400,000 a year: free-running wheels for a 72 g toy that drives on smooth floors and also flies, so every tenth of a gram counts.

The axle is 17.5 mm above the floor. Datum is the end face of the toy's arm. A steel pin comes out of it, 1.98 to 2.05 mm across its knurled tip, and turns with the wheel. The pin projects 6.05 mm at the middle of its end play, which is 0.25 mm each way. The wheel's inner face should then stand 0.25 mm off the arm, and nothing else holds the wheel on.

Rolling load is 0.18 N. In a 1 m fall one wheel may take about 71 N at the rim. Moulds open straight, without slides.

Low mass and hard landings suit polypropylene, injection moulded. The diameter is 35 mm, twice the axle height.

The bore is 1.9 mm with limits of −0.08 and +0.05, so the pin is tight by 0.03 to 0.23 mm. It is blind and 5.8 mm deep: the pin bottoms in it, which sets the 0.25 mm gap to the arm without a gauge. A 7.6 mm collar is the only part that can rub on the arm.

The rim is 2 mm wide and 1.3 mm thick. Ten spokes carry it. One spoke alone would see 71 N / 2.06 mm² = 34 MPa, about the yield of polypropylene, so the rim has to share a landing among neighbours. The spokes deepen by 1 mm toward the hub. The hub is cored out round a 4.2 mm sleeve, which saves mass and avoids a thick lump that would sink.

The model, in CadQuery:

```python
"""Wheel. z = 0 is its inner face, 0.25 mm off the end face of the arm; z points away from the arm."""

import math
import cadquery as cq

SEAM = 17.5  # height of the axles and of the joint between the shells
ARM_END = 59
WHEEL_D, RIM_Z, RIM_W, RIM_T = 2 * SEAM, 4.7, 2, 1.3
WHEEL_HUB_D, COLLAR_D, COLLAR_L = 11.6, 7.6, 1
SPOKES, SPOKE_W, SPOKE_H = 10, 1.1, 1.9
SPOKE_ROOT, SPOKE_ROOT_L = 1, 5.5  # each spoke deepens toward the hub
PIN_D = 2
PIN_PRESS = 0.1
END_FLOAT = 0.25
PIN_L = 13.5
BULKHEAD_X = 52.4
BULKHEAD_T = 1.2
WHEEL_X = ARM_END + END_FLOAT
PIN_X = BULKHEAD_X - BULKHEAD_T / 2 - END_FLOAT  # underside of the head
WHEEL_BORE_L, WHEEL_SLEEVE_D = PIN_X + PIN_L - WHEEL_X, 4.2  # the pin bottoms in the wheel, which sets the float


def tan(degrees):
    return math.tan(math.radians(degrees))


def taper(w, l, z0, z1, draft):
    """A drafted block of w x l at z0; with a positive draft it narrows toward z1."""
    less = abs(z1 - z0) * tan(draft)
    return (
        cq.Workplane("XY")
        .workplane(offset=z0)
        .rect(w, l)
        .workplane(offset=z1 - z0)
        .rect(w - 2 * less, l - 2 * less)
        .loft()
    )


def turned(*points):
    """A profile of (radius, z) points revolved about the axle."""
    return cq.Workplane("XZ").polyline(points).close().revolve(360, (0, 0, 0), (0, 1, 0))


def wheel_hollows():
    """The cup in the outer face of the hub, and the blind bore from the inner face."""
    r, top, floor = WHEEL_HUB_D / 2 - 0.95, RIM_Z + RIM_W, COLLAR_L + 0.9
    bore, sleeve = (PIN_D - PIN_PRESS) / 2, WHEEL_SLEEVE_D / 2
    pin_bore = turned((0, 0), (bore + 0.3, 0), (bore, 0.4), (bore, WHEEL_BORE_L), (0, WHEEL_BORE_L))
    cup = turned((sleeve + 0.1, floor), (r - 0.1, floor), (r + 0.05, top + 0.1), (sleeve, top + 0.1))
    return pin_bore.union(cup)


r, hub = WHEEL_D / 2, WHEEL_HUB_D / 2
root = (
    cq.Workplane("XZ")
    .polyline([
        (hub - 0.4, RIM_Z),
        (hub - 0.4, RIM_Z - SPOKE_ROOT),
        (hub, RIM_Z - SPOKE_ROOT),
        (hub + SPOKE_ROOT_L, RIM_Z),
    ])
    .close()
    .extrude(SPOKE_W, both=True)
    .intersect(taper(WHEEL_D, SPOKE_W + 0.05, RIM_Z, RIM_Z - SPOKE_ROOT, 2))
)
spoke = (
    taper(r - hub - 0.4, SPOKE_W + 0.05, RIM_Z, RIM_Z + SPOKE_H, 2)
    .translate(((r + hub - 1.2) / 2, 0, 0))
    .union(root)
)

rim = turned(
    (r - RIM_T, RIM_Z),
    (r, RIM_Z),
    (r - 0.04, RIM_Z + RIM_W),
    (r - RIM_T + 0.05, RIM_Z + RIM_W),
).faces(">Z").edges("%CIRCLE").fillet(0.4)

wheel = turned(
    (0, 0),
    (COLLAR_D / 2 - 0.05, 0),
    (COLLAR_D / 2, COLLAR_L),
    (hub - 0.1, COLLAR_L),
    (hub, RIM_Z),
    (hub - 0.05, RIM_Z + RIM_W),
    (0, RIM_Z + RIM_W),
).union(rim)
for i in range(SPOKES):
    wheel = wheel.union(spoke.rotate((0, 0, 0), (0, 0, 1), i * 360 / SPOKES))

result = wheel.cut(wheel_hollows())
```
